Needed: the part that joins a scanner's swinging arm to its rotary hub. The arm must stay light and come off with four screws. Datum: the hub's axis; y runs along the arm.

- Arm: 6061 tube, 80 x 80 x 4 mm, centred on the axis and running well past it both ways. The joint is made along one side of it.
- Hub face: 148 mm across, M8 screws at (±58, ±27), 8 mm dowels at (±64, 0).
- Cables pass along the axis through a 40 mm hole.
- Peak drive torque 180 N m; the arm's offset load tips the joint by 70 N m.
- The screws go in from the arm's side.
- Dry, indoors. Five a year.

Welding softens 6061 beside the seam, so the joint is made long to keep its stress low. The plate is 380 mm long and 160 mm wide, with 35 mm corner chamfers. Two seams run along the tube, 80 mm apart. Peak torque loads each with 180 / 0.08 = 2.25 kN, or 2 MPa on a 3 mm throat.

The screws sit 58 mm out, so their 13 mm heads clear the tube by 11 mm and a key reaches them. Tipping pulls 70 / 0.054 = 1.3 kN on a pair. Each screw then bends a 54 mm wide strip of the 12 mm plate over the 18 mm to the tube's wall, at about 9 MPa.

The laser cuts the outline in the tube's own alloy. The hub face is machined and the dowel holes reamed after welding, so that heat distortion does not tilt the arm. A 40 mm hole passes the cables.

The part in CadQuery (millimetres):

```python
"""Hub plate."""

import cadquery as cq

CENTRE = [(0, 0)]


def corners(a, b, about=(0, 0)):
    return [(about[0] + i * a, about[1] + j * b) for i in (-1, 1) for j in (-1, 1)]


def both_sides(*points):
    return [(side * a, b) for a, b in points for side in (-1, 1)]


CLEAR = {2.5: 2.9, 3: 3.4, 4: 4.5, 5: 5.5, 6: 6.6, 8: 9, 10: 11, 12: 13.5}
HUB_BORE = 40
ARM_SCREWS, ARM_DOWELS = corners(58, 27), both_sides((64, 0))
HUB_PLATE = (160, 380, 12)
HUB_PLATE_CORNER = 35


def make_hub_plate():
    plate = (
        cq.Workplane("XY")
        .box(*HUB_PLATE, centered=(True, True, False))
        .edges("|Z")
        .chamfer(HUB_PLATE_CORNER)
    )
    for points, d in ((CENTRE, HUB_BORE), (ARM_SCREWS, CLEAR[8]), (ARM_DOWELS, 8)):
        plate = plate.faces(">Z").workplane(origin=(0, 0, 0)).pushPoints(points).hole(d)
    return plate


result = make_hub_plate()
```
